A removable winglet stands on the right wing tip of a survey aircraft. It needs something solid to be fixed to, between x = 1454 and the tip face at x = 1476 mm from the centreline.

Stations run aft from the nose, z from the chord plane. The tip chord is 154 mm from station 947, 11 mm high and 7.4 deep at 30% chord; skins are 0.8 mm thick. The elevon's hinge line passes from station 1049 at x = 1454 to 1057 at 1476; stay 2 mm ahead of it.

The winglet has two 5 mm pegs, 10 mm long, at stations 966 (z = 1.3) and 1020 (z = 0.5). Its sheet bracket lies on top, 52 mm wide. The bracket's underside is at z = 8.6 at station 1020 and falls aft by 4°; M3 screws go down through it at x = 1469, stations 1002 and 1038. The wing's last spar tube, 11.7 mm, swept back by 22.8°, ends inside at x = 1466, station 989, z = 2.5.

Side force is 11 N at half the winglet's 157 mm height. Make 40 a year.

The side force bends the winglet's foot with 11 × 0.08 = 0.9 N m. That is little, but foam and 0.8 mm skin can't hold a screw against it. A solid block of sintered PA12, 22 mm wide, can, and it takes the wing's section without tooling.

It lies just inside the skins, for bonding, and is cut off 2.8 mm ahead of the hinge line. The spar tube enters a blind bore of 11.95 mm, so the winglet's load goes into the spar as well as the skins.

On top, a flat pad tilted by 4° beds the bracket, since the curved section alone would touch it along a line. Two M3 heat-set inserts sit in it, because the winglet must come off again.

The pegs get 5.5 mm holes, 11 mm deep. They place the foot and stop it sliding up, down, fore or aft, and the 0.5 mm of play allows for two printed parts. The side force runs along the pegs, so they can't hold it: the bracket and its screws take it, and the bending with it.

The part in build123d (millimetres):

```python
"""Tip block right."""

import math
from collections import namedtuple
from functools import cache
from build123d import *

UP, DOWN = 1, -1
BOND = 0.1
STUB = [(-60, 240, 685), (0, 210, 688), (60, 240, 685), (120, 303, 679), (170, 355, 674), (220, 386, 670), (275, 412, 667)]
SKIN_WALL = 0.8
SEAM_X, ROOT_LE, ROOT_CHORD = STUB[-1][0], STUB[-1][1], STUB[-1][2] - STUB[-1][1]
TIP_X, TIP_LE, TIP_CHORD = 1476, 947, 154
CREST, UPPER, LOWER, EDGE = 0.3, 0.072, 0.048, 0.004  # section, 12% thick, in parts of the chord
REFLEX = {UP: 0.45, DOWN: 0.05}
SPAR_Z = 2.5
SPAR_TUBES = [(19.85, 16, -278, 562), (15.7, 12, 452, 962), (11.7, 9, 872, 1292)]
TIP_BLOCK_X = 1454
PRINTED_SEAT = 0.25
HINGE_INNER, HINGE_OUTER, HINGE_Z = (808, 808), (1472, 1056), 3
HINGE_SPAR_FACE = 2.8
WINGLET_ANGLE = 96
PEG_D, PEG_LENGTH, PEGS = 5, 10, [(966, 1.3), (1020, 0.5)]
BRACKET_AT, BRACKET_PITCH = (1487, 1020, 8.6), 4
BRACKET_SHEET = 1.5
BRACKET_RADIUS = 2
BRACKET_FOOT = 25
BRACKET_RISE = 34
BRACKET_WIDTH = 52
BRACKET_SCREW_X = -18
BRACKET_SCREW_PITCH = 36
INSERT_D = 4
INSERT_LENGTH = 4
M3_CLEAR = 3.4


def spot(x, station, z=0):
    return Vector(x, -station, z)


Foil = namedtuple("Foil", "front chord crest up low edge")


@cache
def planform(x):
    """Station of the leading edge, and the chord, of the right panel."""
    t = (x - SEAM_X) / (TIP_X - SEAM_X)
    return ROOT_LE + t * (TIP_LE - ROOT_LE), ROOT_CHORD + t * (TIP_CHORD - ROOT_CHORD)


@cache
def foil(front, chord, wall=0, up=UPPER, low=LOWER):
    """A wing section, or the room that lies wall inside it."""
    return Foil(front + wall, chord - 2 * wall, CREST * chord - wall, up * chord - wall, low * chord - wall, EDGE * chord + SKIN_WALL - wall)


def foil_edges(plane, f, side):
    """One side of a section as edges, in the YZ plane of plane."""
    high, last, round_weights = f.up if side == UP else f.low, f.chord - f.edge, [1, math.sqrt(0.5), 1]
    at = lambda aft, z: plane.from_local_coords((0, -f.front - aft, side * z))
    fall = (1, 1, 1 - (1 + REFLEX[side]) / 6, 1 - (1 + REFLEX[side]) / 2, 0)
    return [Edge.make_bezier(at(0, 0), at(0, high), at(f.crest, high), weights=round_weights),
            Edge.make_bezier(*[at(f.crest + (last - f.crest) * k / 4, f.edge + (high - f.edge) * part) for k, part in enumerate(fall)]),
            Edge.make_bezier(at(last, f.edge), at(f.chord, f.edge), at(f.chord, 0), weights=round_weights)]


def foil_face(plane, f):
    return Face(Wire(foil_edges(plane, f, UP) + foil_edges(plane, f, DOWN)))


def round_bar(plane, diameter, first, last):
    return Solid.make_cylinder(diameter / 2, last - first, plane.offset(first))


def along(first, last):
    """A plane square to a spanwise line: x points forward, y up and z along the line."""
    way = (last - first).normalized()
    return Plane(first, x_dir=Vector(0, 0, 1).cross(way), z_dir=way)


def inside(plane, origin=(0, 0, 0), x=(1, 0, 0), z=(0, 0, 1)):
    """A plane given in the coordinates of another."""
    way = lambda v: plane.from_local_coords(tuple(v)) - plane.origin
    return Plane(plane.from_local_coords(tuple(origin)), x_dir=way(x), z_dir=way(z))


def heading(angle):
    return Vector(math.cos(math.radians(angle)), math.sin(math.radians(angle)))


def chord_line(part, z=0):
    return along(spot(SEAM_X, ROOT_LE + part * ROOT_CHORD, z), spot(TIP_X, TIP_LE + part * TIP_CHORD, z))


SPAR = chord_line(CREST, SPAR_Z)
HINGE = along(spot(*HINGE_INNER, HINGE_Z), spot(*HINGE_OUTER, HINGE_Z))
BRACKET = Plane(spot(*BRACKET_AT), x_dir=(1, 0, 0), z_dir=(0, -heading(BRACKET_PITCH).Y, heading(BRACKET_PITCH).X))
FOOT_SEATS = [inside(BRACKET, (BRACKET_SCREW_X, way * BRACKET_SCREW_PITCH / 2, 0)) for way in (1, -1)]
FIN_WAY = heading(WINGLET_ANGLE)
PEG_SEATS = [Plane(spot(TIP_X, station, z), z_dir=(-1, 0, 0)) for station, z in PEGS]


def insert_hole(seat):
    """The stepped hole of an M3 heat-set insert whose top lies on seat."""
    return [round_bar(seat, INSERT_D, -INSERT_LENGTH, 3), round_bar(seat, M3_CLEAR, -INSERT_LENGTH - 3, -INSERT_LENGTH + 1)]


def bracket_room():
    """All that lies inside the corner of the winglet bracket."""
    with BuildPart() as room:
        with BuildSketch(Plane.XZ) as side:
            top = FIN_WAY * (BRACKET_RISE + 0.3)
            Polygon((-BRACKET_FOOT - 0.3, 0), (0, 0), (top.X, top.Y), (-BRACKET_FOOT - 0.3, top.Y), align=None)
            fillet(side.vertices().sort_by_distance((0, 0))[0], BRACKET_RADIUS + BRACKET_SHEET - 0.3)
        extrude(amount=BRACKET_WIDTH / 2 + 0.2, both=True)
    return BRACKET * room.part


@cache
def make_tip_block_right():
    with BuildPart() as tip:
        loft([foil_face(Plane((x, 0, 0)), foil(*planform(x), SKIN_WALL + BOND)) for x in (TIP_BLOCK_X, TIP_X)])
        split(bisect_by=inside(HINGE, (HINGE_SPAR_FACE, 0, 0), x=(0, 1, 0), z=(1, 0, 0)))
        add(BRACKET * Solid.make_box(BRACKET_FOOT - BRACKET_AT[0] + TIP_X - 2, BRACKET_WIDTH - 3, 5, Plane((1.5 - BRACKET_FOOT, 1.5 - BRACKET_WIDTH / 2, -5))))
        add(bracket_room(), mode=Mode.SUBTRACT)
        add(round_bar(SPAR, SPAR_TUBES[-1][0] + PRINTED_SEAT, SPAR_TUBES[-1][2], SPAR_TUBES[-1][3]), mode=Mode.SUBTRACT)
        with Locations(*PEG_SEATS):
            Hole(PEG_D / 2 + 0.25, PEG_LENGTH + 1)
        add([cut for seat in FOOT_SEATS for cut in insert_hole(seat)], mode=Mode.SUBTRACT)
    return tip.part


result = make_tip_block_right()
```
